A robot's shin, and likewise its upper arm, has a servo at one end and a bolted joint at the other; this part links the two. The servo measures 40.4 mm between its end faces and is 20 mm wide. From its output axis the case reaches 31 mm toward the joint. Each end face has three M2 threads, 7 mm from a point 21.5 mm along the case: one on either side and one beyond. A 20 mm horn turns on the axis at one end and an idler disc of the same size at the other, each starting 0.8 mm above the face. The joint's mating face is flat, square to the case's length and 41 mm from the output axis, with four M2 holes on a 9.9 mm square. The servo can stall at 1.47 N m. The robot is used indoors, and 1,200 of these parts are made a year.

Because both walls are screwed to the servo, each takes half of the stall torque, and 1.5 mm aluminium is enough: 3 × 735 / (16.2 × 1.5²) = 60 MPa of twist in the web, at a row of its holes. The form is a laser-cut U with two bends.

It is 40.8 mm wide inside. The extra 0.4 mm covers the coat and the press brake's scatter, and the screws pull the walls onto the case. M2 holes in the walls are 2.6 mm for the same reason. Each wall ends in a 10.5 mm radius round the screw pattern, so it stops 11 mm from the output axis and clears the horn or the idler disc by 1 mm. The web leaves 8.5 mm behind the case for nuts and screw ends. Each wall has four holes on the circle, of which the servo uses three.

CAD program (FreeCAD, mm):

```python
"""Servo holder. The origin lies midway between the walls' 8 mm holes, 21.5 mm from the servo's output axis, which runs parallel to z; the web is toward +x."""

import math
import FreeCAD as App
import Part
from FreeCAD import Vector

SHEET = 1.5  # frame; every inside bend radius is one thickness
M2_CLEAR = 2.4
M2_WIDE = 2.6  # in two bent cheeks that must both meet one servo's threads: room for the coat and the brake's scatter
SERVO_HEIGHT = 40.4
SEAT = SERVO_HEIGHT + 0.4  # inside a bent bracket: room for the coat and for the brake's scatter; the screws draw its walls in
DISC_CIRCLE = 14
DISC_HOLES = [(DISC_CIRCLE / 2, 0), (0, DISC_CIRCLE / 2), (-DISC_CIRCLE / 2, 0), (0, -DISC_CIRCLE / 2)]
FIX_CENTRE = 21.5
CHEEK = 21  # width of the web and of both walls
CENTRE_HOLE = 8
HOLDER_REACH = 41  # from the servo's axis
WEB_PITCH = DISC_CIRCLE / math.sqrt(2)  # the disc pattern, turned by 45 degrees
WEB_HOLES = [(x * WEB_PITCH / 2, y * WEB_PITCH / 2) for x in (-1, 1) for y in (-1, 1)]


def block(end, height, radius):
    """Gives an oversize block that ends at x = end, with its two edges along y rounded there."""
    box = Part.makeBox(end + CHEEK, 2 * CHEEK, height, Vector(-CHEEK, -CHEEK, -height / 2))
    edges = [e for e in box.Edges if e.CenterOfMass.x > end - 0.01 and abs(e.CenterOfMass.y) < 0.01]
    return box.makeFillet(radius, edges)


inside = SEAT
reach = HOLDER_REACH - FIX_CENTRE
thickness = SHEET

# bent sheet, wider and longer than the part
sheet = block(reach, inside + 2 * thickness, 2 * thickness).cut(block(reach - thickness, inside, thickness))

# outline seen along z, with the walls' round ends
side, front = CHEEK / 2, reach + 1
outline = Part.Wire([
    Part.Arc(Vector(0, side, -inside), Vector(-side, 0, -inside), Vector(0, -side, -inside)).toShape(),
    Part.LineSegment(Vector(0, -side, -inside), Vector(front, -side, -inside)).toShape(),
    Part.LineSegment(Vector(front, -side, -inside), Vector(front, side, -inside)).toShape(),
    Part.LineSegment(Vector(front, side, -inside), Vector(0, side, -inside)).toShape(),
])
bracket = sheet.common(Part.Face(outline).extrude(Vector(0, 0, 2 * inside)))

# holes through both walls
holes = [Part.makeCylinder(CENTRE_HOLE / 2, 2 * inside, Vector(0, 0, -inside))]
for x, y in DISC_HOLES:
    holes.append(Part.makeCylinder(M2_WIDE / 2, 2 * inside, Vector(x, y, -inside)))

# holes through the web
start, depth = reach - 2 * thickness, 3 * thickness
holes.append(Part.makeCylinder(CENTRE_HOLE / 2, depth, Vector(start, 0, 0), Vector(1, 0, 0)))
for z, y in WEB_HOLES:
    holes.append(Part.makeCylinder(M2_CLEAR / 2, depth, Vector(start, y, z), Vector(1, 0, 0)))

result = bracket.cut(holes)
Part.show(result)
```
